Two cassette stands and a mask library are clamped to the robot's deck by pairs of M10 bolts from above. I need the part that receives a pair underneath.

Positions are from the robot's axis. The bolts sit on a 211 mm radius, 13° to each side of the stand's centre line, in arc slots 11 mm wide. Fitters loosen them to swing a stand round to its angle, and can hardly reach underneath. The bolts end 10.8 mm below the deck's underside.

A frame beam passes 17 mm below the deck. A stud's nut reaches 184 mm out along one stand's centre line, and the deck's round edge is at 229 mm.

A loaded stand weighs 6 kg, centred 380 mm out, and someone may press with 100 N at 505 mm. Tipping over the deck's edge, that gives (60 x 151 + 100 x 276) / 23.4 = 1,570 N, or 785 N a bolt. Make 120 a year.

One bar with two threads does the work of two nuts and two spanners. Each bolt stops the bar from turning about the other, so a fitter can loosen, swing and tighten a stand from above.

The M10 threads are 94.9 mm apart, which is 2 x 211 x sin 13°. The bar is 24 mm wide and, at each bolt, bears on about 6 mm of deck on each side of the 11 mm slot. It lies between 194 and 218 mm out along the stand's centre line, clear of the stud's nut. Its ends have a 10 mm radius and stay inside the deck's round edge.

Plate 9.53 mm thick gives over six pitches of thread, plenty for 785 N a bolt and for the tightening force. The bolt's tip ends just below it, 6 mm above the frame beam.

Stainless steel stands repeated tightening better than a thread in aluminium if the stainless bolts are lubricated against galling, and needs no coating in the clean chamber. The outline is laser-cut, then the holes are tapped.

The model, in build123d:

```python
"""Nut bar. Takes a station's two bolts under the deck"""

from build123d import *

THIN_PLATE = 9.53
ARC_R = 211
STATION_BOLT = 13
LOW = (Align.CENTER, Align.CENTER, Align.MIN)
CUT = Mode.SUBTRACT
Z = Vector(0, 0, 1)


def aim(point, way):
    """The place at a point whose z axis runs along a way."""
    return Plane(origin=point, z_dir=way).location


def span(size, middle=0):
    return middle - size / 2, middle + size / 2


def polar(r, degrees, z=0):
    return Vector(r, 0, z).rotate(Axis.Z, degrees)


def boss(d, length, points, way=Z, mode=Mode.ADD):
    with Locations(*[aim(point, way) for point in points]):
        Cylinder(d / 2, length, align=LOW, mode=mode)


def drill(d, depth, points, way):
    boss(d, depth, points, way, CUT)


def station_bolts(z=0):
    return [polar(ARC_R, side * STATION_BOLT, z) for side in (-1, 1)]


def radial_plate(xs, wide, r=4):
    """Outline of a plate between two distances from the robot's axis."""
    with BuildSketch(mode=Mode.PRIVATE) as plan:
        with Locations((sum(xs) / 2, 0)):
            RectangleRounded(xs[1] - xs[0], wide, r)
    return plan.sketch


x, y, _ = station_bolts()[1]
with BuildPart() as bar:
    extrude(radial_plate(span(24, x), 2 * y + 24, 10), -THIN_PLATE)
    drill(10, THIN_PLATE, station_bolts(), -Z)

result = bar.part
```
